Side knocks on a wheelbarrow's foot would bend its leg. A diagonal from the foot to the structure under the tray is to stop that.

- Datum: the lower joint, on the inner flank of the foot, which is a bent 22 mm tube.
- The upper joint is 189 mm inwards, 348 mm up and 18 mm forward, on the underside of a folded channel's web. The channel's flanges leave 46 mm clear, measured along the barrow.
- The brace from the other foot lands beside it; the two joints are 29 mm apart.
- Both ends are welded.
- Side force at the foot: 425 N either way.
- It stands in rain and must not hold water.
- Quantity: 40,000 a year.

The joints are 397 mm apart, so 425 N sideways becomes 425 x 397/189 = 890 N along the brace, in tension or compression. A 20 x 1.5 mm tube in S235 sees 10 MPa, and at this length it would yield, near 20 kN, before it buckled, so stock tube is ample and stays straight.

The ends decide the shape. Each is pressed flat for 8 mm, which makes it 3 mm thick and about 31 mm wide. The width runs along the barrow, so the upper end fits between the flanges 46 mm apart, and the thin side leaves room for the other brace.

A 3 mm hole, 13 mm from the lower end, lets water out just above the flat. Sawing, two press strokes and a drilled hole make the piece, and it is powder coated.

The part in CadQuery (millimetres):

```python
"""Brace. The lower joint is the origin and x runs up the brace; z lies along the barrow, and the side with the hole, -y, faces inwards and down."""

from math import cos, hypot, pi, radians, sin
import cadquery as cq

OVAL_H = 38
OVAL_W = 20
NOSE_Y, NOSE_Z, TILT = -260, 218, 9  # middle of the nose loop; slope of the rails
RAIL_X, FORK_L = 78, 311  # the rails run parallel beside the wheel, then spread by SPLAY
SPLAY = 11
BEARER_T = 2
TUBE_D, BRACE_D, TUBE_WALL = 22, 20, 1.5
LEG_AT = 332
LEG_SPAN = 247
LEG_LEAN = 7
LEG_R = 65
BUTT_FLAT = 8
TAPER = 1.2
WEEP_D, WEEP_AT = 3, 5  # drain hole: its size, and its place above the lower flat
BRACE_LEAN, BRACE_START, BRACE_INSET = 29, 9, 9  # from the middle of the foot's tube, along the brace and across it
SHOE_T = 2.5
RAILS = cq.Plane(cq.Location((0, NOSE_Y, NOSE_Z), (1, 0, 0), TILT))  # each run of the frame's right half lies along its plane's y
RAIL = cq.Plane(RAILS.location * cq.Location((RAIL_X, FORK_L, 0), (0, 0, 1), -SPLAY))
LEG = cq.Plane(
    RAIL.location
    * cq.Location((0, LEG_AT, (OVAL_W - OVAL_H) / 2), (0, 1, 0), -LEG_LEAN)
    * cq.Location((0, 0, -OVAL_W / 2), (0, 1, 0), -90)
    * cq.Location((0, 0, 0), (0, 0, 1), 90)
)
FOOT_X = LEG_SPAN - LEG_R  # middle of the foot's bend, as deep as brings the shoe to the floor
FOOT_Y = (LEG_R * hypot(LEG.xDir.z, LEG.yDir.z) + TUBE_D / 2 + SHOE_T - LEG.toWorldCoords((FOOT_X, 0)).z) / LEG.yDir.z
FOOT = LEG.toWorldCoords((FOOT_X, FOOT_Y + LEG_R))
BRACE_WAY = RAIL.zDir * cos(radians(BRACE_LEAN)) - RAIL.xDir * sin(radians(BRACE_LEAN))
BRACE = cq.Plane(FOOT, BRACE_WAY, RAIL.yDir).toWorldCoords((BRACE_START, -BRACE_INSET))
BRACE_L = (OVAL_H / 2 - BEARER_T - RAILS.toLocalCoords(BRACE).z - TUBE_WALL * sin(radians(BRACE_LEAN))) / cos(radians(BRACE_LEAN))


def flat_end(d, length):
    """A tube's end pressed shut: the tip at the origin, the tube along +x, the flat thin in y."""
    thick, wide = 2 * TUBE_WALL, pi * (d - TUBE_WALL) / 2 + TUBE_WALL
    flat = cq.Workplane("YZ").slot2D(wide, thick, 90).extrude(length)
    outside = (
        cq.Workplane("YZ", origin=(length, 0, 0))
        .slot2D(wide, thick, 90)
        .workplane(offset=TAPER * d)
        .circle(d / 2)
        .loft(ruled=True)
    )
    bore = (  # the bore closes to a slit
        cq.Workplane("YZ", origin=(length, 0, 0))
        .slot2D(wide - thick, 0.1, 90)
        .workplane(offset=TAPER * d)
        .circle(d / 2 - TUBE_WALL)
        .loft(ruled=True)
    )
    return outside.union(flat).cut(bore)


d = BRACE_D
length = BRACE_L
weep = (
    cq.Workplane("XZ", origin=(BUTT_FLAT + WEEP_AT, 0, 0))
    .circle(WEEP_D / 2)
    .extrude(d)
)

start, end = BUTT_FLAT + TAPER * d, length - BUTT_FLAT - TAPER * d
tube = (
    cq.Workplane("YZ", origin=(start, 0, 0))
    .circle(d / 2)
    .circle(d / 2 - TUBE_WALL)
    .extrude(end - start)
    .union(flat_end(d, BUTT_FLAT))
    .union(flat_end(d, BUTT_FLAT).rotate((0, 0, 0), (0, 1, 0), 180).translate((length, 0, 0)))
    .cut(weep)
)

result = tube
```
